Design the cover that closes the electronics end of a robot joint, 12,000 a year, three per robot. Heights are from the point where the joint's axis crosses that of its side port. The housing is Ø118. Its rim is a plane that crosses the axis at 38.5 mm and rises 21° toward the port, and a soft gasket on it, 3 mm wide, must be pressed to 2 mm. Four columns with M3 threads end at 56.1 mm, on a 99 mm circle at 50°, 140°, 220° and 310° from the port; their button-head screws, 5.7 mm across, have a seal under the head and take 0.4 N m. Plugs and wires stand up to 59 mm high within 48 mm of the axis. The public can touch and knock the cover, drinks get spilled on it, and it must keep to IP54.

PC-ABS takes knocks, and 12,000 a year justify an injection mould. The wall is 2.2 mm, and the sides lean 2.5° so that the cap leaves the mould along the joint's axis.

The columns carry the cap, not the rim. Four bosses land on them with 2.2 mm floors, which fixes the height and leaves the gasket its 2 mm. The screw heads sit in tapered recesses, out of the way of hands. A spilled drink can stand in these, and the seals under the heads keep it out of the joint. The bosses run into the side wall and widen upward by about 2° a side, for the same draw.

The crown's underside is 65.8 mm up on the axis, which clears the wires. The top is flat over Ø72 and tilts 4°; a shoulder falls 10° round it, with a 10 mm round to the sides.

At the rim the wall steps out into a Ø122 bead. It surrounds the gasket's foot with 0.5 mm to spare and ends 0.7 mm above the metal, so the cap never bottoms on the housing before the gasket is squeezed. The gasket stands square to the sloping rim, so opposite the port its top leans out by 0.7 mm and the bead pushes it back by 0.2 mm, which so soft a gasket allows.

The part in build123d (millimetres):

```python
"""Large cap."""

from math import cos, hypot, radians, sin, tan
from types import SimpleNamespace
from build123d import *

CLEAR = {2: 2.4, 3: 3.4, 4: 4.5, 5: 5.5, 6: 6.6}
SEAM_R = 58
WRIST_SEAM = SimpleNamespace(r=38, bore=33, wide=7, screws=6, d=3, length=8, sink=6)
LARGE = SimpleNamespace(
    name="Large", r=59, wall=3.5, port_r=SEAM_R, blend=6, mouth=-62, slide_r=52.5, rim=38.5, rim_slope=21,
    cap_top=68, cap_slope=4, cap_round=10, cap_wall=2.2, bead=2, post_at=49.5, posts=(50, 140, 220, 310),
    # reducer, size 25
    gear_r=55, seat=-24, plate_under=-28, ring_top=-31, ring_under=-55, race_r=41, roller=3.5, pitch_r=31.8, mesh=(-64, -54),
    bolt_at=51, bolts=12, bolt_d=4, bolt_length=40, bulkhead=10, track=(-61, -57),
    # motor and shaft
    stator_r=35, gap_r=25.5, stack=(-15, 3), winding=5, stator_rim=2, rotor_r=17, sleeve=4, deck=6, phase_wire=1.8,
    low_bearing=(50, 65, 7), low_at=-76, top_bearing=(35, 47, 7), top_at=-34, collar_r=27, cam_r=21, neck_r=19.5, tail_r=15, bore_r=13,
    # brake, encoder and electrics
    pin_at=43, washer_r=21, star_r=21, lug_r=41.6, lug_root=9, lug_blend=12, lock_r=21, code_r=(17.5, 22), board_r=54, cover_r=35, socket_at=44, riser_at=50, guide_r=12, guide_wall=1.5,
    ribs=(30, 120, 180, 240, 330), phase_turn=165, link_wire=1.8, link_bay=5.6,
    sockets={"port": (19, "Link"), "axis": (341, "Link"), "motor": (190, "Large motor"), "brake": (112, "Brake"), "encoder": (258, "Sensor"),
             "port bus": (34, "Bus"), "axis bus": (326, "Bus"), "wrists": (292, "Wrist link")},
    waves=4, wave_thick=0.6, preload=280, rated=67, peak=150)
SMALL = SimpleNamespace(
    name="Small", r=38.5, wall=3, port_r=WRIST_SEAM.r, blend=5, mouth=-52, slide_r=33.3, rim=23.5, rim_slope=25,
    cap_top=54, cap_slope=3, cap_round=8, cap_wall=1.8, bead=2, post_at=30, posts=(60, 180, 300),
    # reducer, size 14
    gear_r=35, seat=-22, plate_under=-25, ring_top=-27.4, ring_under=-41.5, race_r=25, roller=2, pitch_r=17.8, mesh=(-47, -40),
    bolt_at=32, bolts=8, bolt_d=3, bolt_length=25, bulkhead=6, track=(-47, -43.5),
    # motor and shaft
    stator_r=25, gap_r=17.5, stack=(-15, -7), winding=4, stator_rim=1.6, rotor_r=9.5, sleeve=3.5, deck=-4.5, phase_wire=1.4,
    low_bearing=(25, 32, 4), low_at=-56, top_bearing=(20, 27, 4), top_at=-28, collar_r=13.6, cam_r=12, neck_r=11, tail_r=8.5, bore_r=7,
    # brake, encoder and electrics
    pin_at=28.5, washer_r=12, star_r=12, lug_r=26.3, lug_root=5, lug_blend=4, lock_r=13, code_r=(10.5, 14), board_r=34.3, cover_r=18, socket_at=26.5, riser_at=32.5, guide_r=6.4, guide_wall=1,
    ribs=(135, 225), phase_turn=240, link_wire=1.5, link_bay=4.5,
    sockets={"port": (20, "Wrist link"), "axis": (340, "Wrist link"), "motor": (207, "Motor"), "brake": (122, "Brake"), "encoder": (253, "Sensor"),
             "port bus": (39, "Bus"), "axis bus": (321, "Bus")},
    waves=3, wave_thick=0.4, preload=75, rated=7.8, peak=28)
CAP_DRAFT, CAP_FLOOR, BEAD_HIGH, PANEL_WIDE, PANEL_TURN, PANEL_TOP = 2.5, 2.2, 3, 17, 33, 32
CROWN_R, CROWN_FALL = 36, 10  # a large cap's flat top, and the slope of the shoulder round it
CAP_GAP, CAP_SKIRT = 0.7, 0.5  # the cap's bead stands so far off the rim, and so far out from the gasket
GASKET_FITTED = 2
STANDOFFS, BOARD, COVER = (25, 12, 10), 1.6, 1.52
BOARD_AT = STANDOFFS[0]
COVER_AT = BOARD_AT + BOARD + STANDOFFS[1]
CAP_SEAT = COVER_AT + COVER + STANDOFFS[2]
UP, DOWN = (Align.CENTER, Align.CENTER, Align.MIN), (Align.CENTER, Align.CENTER, Align.MAX)


def polar(r, turn, z=0):
    return (r * cos(radians(turn)), r * sin(radians(turn)), z)


def broken(points):
    """A closed outline's points; a positive third number breaks that corner by so much."""
    out = []
    for k, (r, z, *edge) in enumerate(points):
        cut = max([0, *edge])
        for q in (points[k - 1], points[(k + 1) % len(points)]) if cut else ():
            step = cut / hypot(q[0] - r, q[1] - z)
            out.append((r + (q[0] - r) * step, z + (q[1] - z) * step))
        out += [] if cut else [(r, z)]
    return out


def spin(points, mode=Mode.ADD, axis=Axis.Z):
    """Revolves an outline of (radius, height) about Z or X; a negative third number rounds that corner."""
    with BuildSketch(Plane.XZ if axis == Axis.Z else Plane.ZX) as outline:
        with BuildLine():
            Polyline(*broken(points), close=True)
        make_face()
        for r, z, *edge in points:
            if edge and edge[0] < 0:
                fillet(outline.vertices().sort_by_distance((r, z, 0))[0], -edge[0])
    revolve(outline.sketch, axis, mode=mode)


def turned(points):
    with BuildPart() as part:
        spin(points)
    return part.part


def ring(inner, outer, low, high):
    return [(inner, low), (outer, low), (outer, high), (inner, high)]


def drilled(d, depth):
    """A hole down from each current location."""
    Cylinder(d / 2, depth, align=DOWN, mode=Mode.SUBTRACT)


def slanted(height, slope):
    """A plane through the axis at that height, rising toward the side port."""
    return Plane(Pos(0, 0, height) * Rot(0, -slope, 0))


def cap_dome(s, less=0):
    """A cap's rounded body, carried on below its rim."""
    lean = tan(radians(CAP_DRAFT))
    low, high, r = s.rim - 40, s.cap_top + 10, s.r + 0.3 - less
    with BuildPart() as dome:
        with Locations((s.r * tan(radians(s.rim_slope)) * lean, 0, low)):
            Cone(r + (s.rim - low) * lean, r - (high - s.rim) * lean, high - low, align=UP)
        top = slanted(s.cap_top - less, s.cap_slope)
        if s is LARGE:
            crown = turned([(0, 0), (CROWN_R, 0), (CROWN_R + s.r, -s.r * tan(radians(CROWN_FALL))), (CROWN_R + s.r, -2 * s.r), (0, -2 * s.r)])
            add(top.location * Rot(0, 0, 180) * crown, mode=Mode.INTERSECT)
        else:
            split(bisect_by=top, keep=Keep.BOTTOM)
        fillet(dome.edges().filter_by(GeomType.BSPLINE if s is LARGE else GeomType.ELLIPSE), s.cap_round - less)
    return dome.part


def cap_room(s):
    """The inside of a cap with the gasket's rebate, less its screw bosses."""
    seat = s.deck + CAP_SEAT
    with BuildPart() as room:
        add(cap_dome(s, s.cap_wall))
        for turn in s.posts:
            for z, wide in ((seat, 10), (seat + 20, 11.4)):
                with BuildSketch(Plane.XY.offset(z)):
                    with Locations(Rot(0, 0, turn) * Pos(s.post_at + 6, 0)):
                        SlotCenterToCenter(12, wide)
            loft(ruled=True, mode=Mode.SUBTRACT)
        with BuildPart():
            spin(ring(0, s.r + CAP_SKIRT, s.rim - 40, s.cap_top))
            split(bisect_by=slanted(s.rim, s.rim_slope).offset(GASKET_FITTED), keep=Keep.BOTTOM)
    return room.part


def cap_body(s):
    """The outside of a cap, with its screw recesses."""
    with BuildPart() as part:
        add(cap_dome(s))
        if s is SMALL:  # two raised panels on the tall side
            with BuildPart():
                for turn in (180 - PANEL_TURN, 180 + PANEL_TURN):
                    with BuildSketch(Plane(Rot(0, 0, turn) * Plane.YZ.offset(s.r - 6).location)):
                        Trapezoid(PANEL_WIDE + 2, PANEL_TOP, 88, align=(Align.CENTER, Align.MIN))
                    extrude(amount=12)
                add(cap_dome(s, -0.7), mode=Mode.INTERSECT)
        with BuildPart():  # the bead along the rim
            for rise, r in ((0, s.r + s.bead), (BEAD_HIGH - 1, s.r + s.bead - 0.1), (BEAD_HIGH + 0.5, s.r - 0.5)):
                with BuildSketch(Plane(Pos(0, 0, rise + CAP_GAP / cos(radians(s.rim_slope))) * slanted(s.rim, s.rim_slope).location)):
                    Ellipse(r / cos(radians(s.rim_slope)), r)
            loft(ruled=True)
        split(bisect_by=slanted(s.rim, s.rim_slope).offset(CAP_GAP))
        with Locations(*[polar(s.post_at, turn, s.deck + CAP_SEAT + CAP_FLOOR) for turn in s.posts]):
            Cone(3.3, 4, 20, align=UP, mode=Mode.SUBTRACT)
            drilled(CLEAR[3], CAP_FLOOR)
    return part.part


s = LARGE

with BuildPart() as part:
    add(cap_body(s))
    add(cap_room(s), mode=Mode.SUBTRACT)

result = part.part
```
